- Fixed structure of a sealed robot joint motor. Levels run back from the mounting face, angles from the cable.
- Robot link: nine M3 threads, 8 mm deep, on 73 mm, first at 20°; 3 mm locating holes, 1.5 deep, at 40, 160 and 280°; 43 mm pilot.
- Inside: shaft seal 37 × 4, from 1.7 in front to 2.3 behind; bearings 42 × 7 at 2.8 and 44 × 5 at 18; ring gear 43.7 × 7.5 at 9.9. All but the seal enter from behind. One 0.6 mm snap ring lies in front of the seal, another behind the rear bearing.
- Stator: 47 mm bore, with a round tab at 0° that reaches in to radius 23.25; level 9 to 20.9. The rotor round it is 67.6 mm across.
- Lead channels reach radius 37.5 at 84° and 283°.
- Rear plate at 26.5, on 72.5 mm: M2 screws at 60, 180, 300°; 2.5 mm dowels at 140, 260°.
- Outer shell: 78.5 mm bore, with a 75 × 1 O-ring at 14 and a 0.8 mm lock wire at 19.
- Loads: 14.8 N m on the ring gear, 5.9 N m of tilt.
- Outdoors, IP67; 1,500 a year.

Everything centres on one axis, so front plate, outer wall and inner tube are one piece of 6061-T6, turned in two chuckings and then milled and drilled. A casting would still need every seat machined.

The tube's bore steps down from 44.02 to 43.7 to 42.02 mm, so each part passes the seats behind its own. A lip of 35 mm bore stops the front bearing. The ring gear's bond sees only 14,800 / (π × 43.7 × 7.5 × 21.85) = 0.7 MPa. At the rear bearing the tube wall is about 1.5 mm, so the seats are bored last.

The outer wall's bore of 68.5 mm clears the rotor by 0.45 mm. Nine scallops lighten the wall and pass the leads; the ribs between them hold the M3 threads and the rear plate's screws and dowels. The locating holes lie over scallops, where 1.5 mm of the 3 mm plate remains below them. A shallow flute in the tube clocks the stator.

The mounting face has an undercut round the boss's foot, 2 mm wide, which slopes down to a corner 0.5 mm deep; a 0.3 mm blend in that corner leaves it 0.4 mm deep. A link with a sharp-edged 43 mm bore would ride on a plain 1 mm blend, about 0.8 mm off the mounting face; over the undercut it lies flat, and its bore needs no chamfer. From the undercut to the front bearing's seat, 2.5 mm of metal remains.

The model, in FreeCAD:

```python
"""Housing. Front plate with boss, outer wall and inner tube. The tube's bore steps down from seat to seat, and holds the grease in.
Origin: middle of the mounting face, with z toward the link, so that levels behind the face are negative, and x toward the cable."""

import math
import FreeCAD as App
import Part
from FreeCAD import Vector

BODY_D = 81
CORE_D = 78.5
BOSS_D, BOSS_BORE, BOSS_H, BOSS_BLEND = 43, 37, 3.2, 0.3
UNDERCUT_W, UNDERCUT = 2, 0.5  # round the boss's foot; it keeps the blend below the face, so that a link with a sharp-edged bore lies flat
FLANGE_D = 30
MOUNT_PCD, MOUNT_COUNT, MOUNT_DEPTH, MOUNT_FIRST = 73, 9, 8, 20  # M3
TOOLING_D, TOOLING_COUNT, TOOLING_FIRST = 3, 3, 40
TOOLING_DEPTH = 1.5
EDGE, LEAD_IN = 0.2, 0.3
GLUE_GAP = 0.05
PRESS_SMALL = 0.02
SEAT_SLIP = 0.02
PITCH = {2: 0.4, 2.5: 0.45, 3: 0.5, 4: 0.7}  # ISO 261 coarse threads
DRILL_POINT = 140
FRONT_BEARING, REAR_BEARING = (FLANGE_D, 42, 7), (35, 44, 5)  # 6806, 6707; 14.2 apart, they bear 23 N m of tilt at rest
SEAL, NEEDLE_CAGE = (FLANGE_D, BOSS_BORE, 4), (4, 7, 7)
THRUST_WASHER = (4.05, 8, 0.3)
SNAP_T = 0.6
SNAP_PLAY = 0.1
SNAP_DEPTH = 0.5
ORING_ROOT = 77
ORING_GROOVE = 1.4
LOCK_ROOT = 76.8
LOCK_GROOVE = 0.9
PLANET_W = NEEDLE_CAGE[2]
PLANET_PLAY = 0.1
RING_SEAT = 43.7
RING_W = 7.5
CARRIER_COLLAR = 0.5
STATOR_BORE = 47
KEY_D, KEY_R = 4, 25.2  # a flute in the tube, a round tab in each lamination
PLATE_T, HOUSING_L, HOUSING_BORE = 3, 26.5, 68.5
LIP_D, LIP_T, STATOR_SEAT_D, TUBE_LAND = 35, 0.5, 49.5, 0.8
SCALLOP_W, SCALLOP_R, SCALLOP_ARC = 8, 33.6, 20
SUPPORT_PCD, SUPPORT_SCREWS, SUPPORT_DOWELS = 72.5, (60, 180, 300), (140, 260)  # in the ribs
M2_THREAD = 5.6
LOCATOR_D = 2.5
LOCATOR_DEPTH = 5
Z_SEAL = -2.3  # most levels are the rear face of their part
Z_FRONT_BEARING = Z_SEAL - LIP_T - FRONT_BEARING[2]
Z_RING_SEAT = -9.9
Z_STATOR_SEAT = -9
Z_ORING = -14
Z_LOCK = -19
Z_GEAR_FRONT = Z_FRONT_BEARING
Z_GEAR_REAR = Z_GEAR_FRONT - PLANET_W - PLANET_PLAY - 2 * THRUST_WASHER[2]
Z_RING = Z_RING_SEAT - RING_W
Z_REAR_BEARING = Z_GEAR_REAR - CARRIER_COLLAR - REAR_BEARING[2]
Z_TUBE = Z_REAR_BEARING - SNAP_T - SNAP_PLAY - TUBE_LAND
LOCATOR_SEAT = LOCATOR_D - PRESS_SMALL
FRONT_SEAT, REAR_SEAT = (b[1] + SEAT_SLIP for b in (FRONT_BEARING, REAR_BEARING))
FRONT_GROOVE_D, REAR_GROOVE_D = (b[1] + 2 * SNAP_DEPTH for b in (SEAL, REAR_BEARING))


def polar(radius, angle):
    return radius * math.cos(math.radians(angle)), radius * math.sin(math.radians(angle))


def chamfered(corners):
    """(diameter, z) corners; one with a third number gives the two ends of a chamfer of that size."""
    points = []
    for k, (d, z, *size) in enumerate(corners):
        if not size:
            points.append((d, z))
            continue
        for other in (corners[k - 1], corners[(k + 1) % len(corners)]):
            part = size[0] / math.hypot((other[0] - d) / 2, other[1] - z)
            points.append((d + (other[0] - d) * part, z + (other[1] - z) * part))
    return points


def section(*corners):
    """Half the section of a round piece, to revolve about Z."""
    points = [Vector(d / 2, 0, z) for d, z in chamfered(corners)]
    return Part.Face(Part.makePolygon(points + points[:1]))


def revolved(face):
    return face.revolve(Vector(0, 0, 0), Vector(0, 0, 1), 360)


def drill_tip(d):
    return d / 2 / math.tan(math.radians(DRILL_POINT / 2))


def blind_hole(d, depth, mouth):
    """A drilled or reamed hole below z = 0, with its chamfer and the drill's point."""
    return revolved(section((0, 0), (mouth, 0), (d, (d - mouth) / 2), (d, -depth), (0, -depth - drill_tip(d))))


def tapped_hole(d, depth):
    """A blind thread below z = 0; the tap drill goes three pitches deeper."""
    core, floor = d - PITCH[d], -depth - 3 * PITCH[d]
    return revolved(section((0, 0), (d + 2 * EDGE, 0), (d, -EDGE), (d, -depth), (core, -depth), (core, floor), (0, floor - drill_tip(core))))


def make_ring(bore, outside, width):
    """A plain ring that stands on z = 0; it cuts the grooves for O-ring and lock wire."""
    return Part.makeCylinder(outside / 2, width).cut(Part.makeCylinder(bore / 2, width))


def make_scallop():
    """A curved slot with round ends, from the plate's rear face down."""
    half, r = SCALLOP_ARC / 2, SCALLOP_W / 2

    def at(radius, angle):
        return Vector(*polar(radius, angle), -PLATE_T)

    inner, outer = SCALLOP_R - r, SCALLOP_R + r
    end = at(SCALLOP_R, half) + Vector(*polar(r, half + 90), 0)
    start = at(SCALLOP_R, -half) + Vector(*polar(r, -half - 90), 0)
    arcs = [
        Part.Arc(at(outer, -half), at(outer, 0), at(outer, half)),
        Part.Arc(at(outer, half), end, at(inner, half)),
        Part.Arc(at(inner, half), at(inner, 0), at(inner, -half)),
        Part.Arc(at(inner, -half), start, at(outer, -half)),
    ]
    return Part.Face(Part.Wire([arc.toShape() for arc in arcs])).extrude(Vector(0, 0, -HOUSING_L))


boss, tube, outside = (d - GLUE_GAP for d in (BOSS_D, STATOR_BORE, CORE_D))
front_groove, groove = Z_SEAL + SEAL[2], SNAP_T + SNAP_PLAY
housing = revolved(section(
    (BOSS_BORE, BOSS_H, LEAD_IN), (boss, BOSS_H, EDGE), (boss, -UNDERCUT), (boss + 2 * UNDERCUT_W, 0), (outside, 0, EDGE),
    (outside, -HOUSING_L, LEAD_IN), (HOUSING_BORE, -HOUSING_L), (HOUSING_BORE, -PLATE_T),
    (STATOR_SEAT_D, -PLATE_T), (STATOR_SEAT_D, Z_STATOR_SEAT), (tube, Z_STATOR_SEAT),
    (tube, Z_TUBE, LEAD_IN), (REAR_SEAT, Z_TUBE, LEAD_IN), (REAR_SEAT, Z_RING), (RING_SEAT, Z_RING), (RING_SEAT, Z_RING_SEAT),
    (FRONT_SEAT, Z_RING_SEAT, EDGE), (FRONT_SEAT, Z_SEAL - LIP_T), (LIP_D, Z_SEAL - LIP_T), (LIP_D, Z_SEAL), (BOSS_BORE, Z_SEAL)))
foot = [e for e in housing.Edges if isinstance(e.Curve, Part.Circle) and abs(e.CenterOfMass.z + UNDERCUT) < EDGE / 2]
housing = housing.makeFillet(BOSS_BLEND, foot)

for d, z in ((FRONT_GROOVE_D, front_groove), (REAR_GROOVE_D, Z_REAR_BEARING - groove)):  # for the snap rings
    housing = housing.cut(Part.makeCylinder(d / 2, groove, Vector(0, 0, z)))
for root, width, z in ((ORING_ROOT, ORING_GROOVE, Z_ORING), (LOCK_ROOT, LOCK_GROOVE, Z_LOCK)):  # for O-ring and lock ring
    housing = housing.cut(make_ring(root, BODY_D, width).translated(Vector(0, 0, z - width / 2)))

scallop = make_scallop()  # scallops lighten the wall and carry the leads
for k in range(MOUNT_COUNT):
    housing = housing.cut(scallop.rotated(Vector(0, 0, 0), Vector(0, 0, 1), k * 360 / MOUNT_COUNT))
housing = housing.removeSplitter()

down = Vector(0, 0, -1)
housing = housing.cut(Part.makeCylinder(KEY_D / 2, HOUSING_L, Vector(KEY_R, 0, Z_STATOR_SEAT), down))  # flute that clocks the stator

holes = []
for k in range(MOUNT_COUNT):
    angle = MOUNT_FIRST + k * 360 / MOUNT_COUNT
    holes.append(tapped_hole(3, MOUNT_DEPTH).translated(Vector(*polar(MOUNT_PCD / 2, angle), 0)))
for k in range(TOOLING_COUNT):
    angle = TOOLING_FIRST + k * 360 / TOOLING_COUNT
    holes.append(Part.makeCylinder(TOOLING_D / 2, TOOLING_DEPTH, Vector(*polar(MOUNT_PCD / 2, angle), 0), down))
screw_hole = tapped_hole(2, M2_THREAD).rotated(Vector(0, 0, 0), Vector(1, 0, 0), 180)
for angle in SUPPORT_SCREWS:
    holes.append(screw_hole.translated(Vector(*polar(SUPPORT_PCD / 2, angle), -HOUSING_L)))
dowel_hole = blind_hole(LOCATOR_SEAT, LOCATOR_DEPTH, LOCATOR_D + 2 * EDGE).rotated(Vector(0, 0, 0), Vector(1, 0, 0), 180)
for angle in SUPPORT_DOWELS:
    holes.append(dowel_hole.translated(Vector(*polar(SUPPORT_PCD / 2, angle), -HOUSING_L)))
for hole in holes:
    housing = housing.cut(hole)

result = housing.removeSplitter()
Part.show(result)
```
